Please design the seal between the two shells of a camera housing that hangs under an aircraft. It keeps showers and dust off the lenses, and the shells are parted for service.

The facing rims are flat and parallel. Small stops on the rear shell hold them 1.0 apart once the screws are tight. Centred on the housing, the rim's outline is a circle of radius 91.5, cut off by straight sides 104 apart. The rim is 3 wide along the straight sides and about 2.7 along the arcs. The four stops, 7 across, stand inside the rim on 84 × 126. A 2.9 tapping screw passes through each from outside, in a 3.4 hole.

The screws bite into plastic, so the seal shouldn't push the shells apart with more than 100 N in all. There's no pressure difference to speak of. One per aircraft, 30 a year.

A soft seal suits plastic screws. I cut it from closed-cell foam sheet, 1.5 mm thick. The stops squeeze it by a third, to 1 mm, which takes up small waves in the printed rims.

The band is 3 mm wide and follows the rim's outline. It covers the straight sides fully and overhangs the arcs by a few tenths on the inside, where it harms nothing. It is about 520 mm long, so at some 50 kPa it pushes back with 520 × 3 × 0.05 = 78 N, below the limit.

It runs outside the stops and screws. It needs no holes, but it doesn't seal the screws: rain can creep under their heads and along their 3.4 holes to the inside. So each head needs a dab of neutral-cure silicone under it, renewed whenever the housing is closed. One closed ring also has no joint to leak. Glued to one shell, it stays in place when the housing is opened.

The part in CadQuery (millimetres):

```python
"""Drum gasket. At its free thickness, in the flat: x runs from one straight side to the other."""

import math
import cadquery as cq

BALL_R = 98
DRUM_HALF = 52
DRUM_SPLIT = -34
DRUM_GASKET = dict(free=1.5, gap=1)  # squeezed by a third when the cover's four stops seat

free = DRUM_GASKET["free"]
radius = math.sqrt(BALL_R ** 2 - (DRUM_SPLIT - DRUM_GASKET["gap"]) ** 2)

outer = (
    cq.Workplane("XY")
    .circle(radius)
    .extrude(free)
    .intersect(cq.Workplane("XY").rect(2 * DRUM_HALF, 2 * BALL_R).extrude(free))
)
opening = (
    cq.Workplane("XY")
    .circle(radius - 3)
    .extrude(free)
    .intersect(cq.Workplane("XY").rect(2 * (DRUM_HALF - 3), 2 * BALL_R).extrude(free))
)
gasket = outer.cut(opening)

result = gasket
```
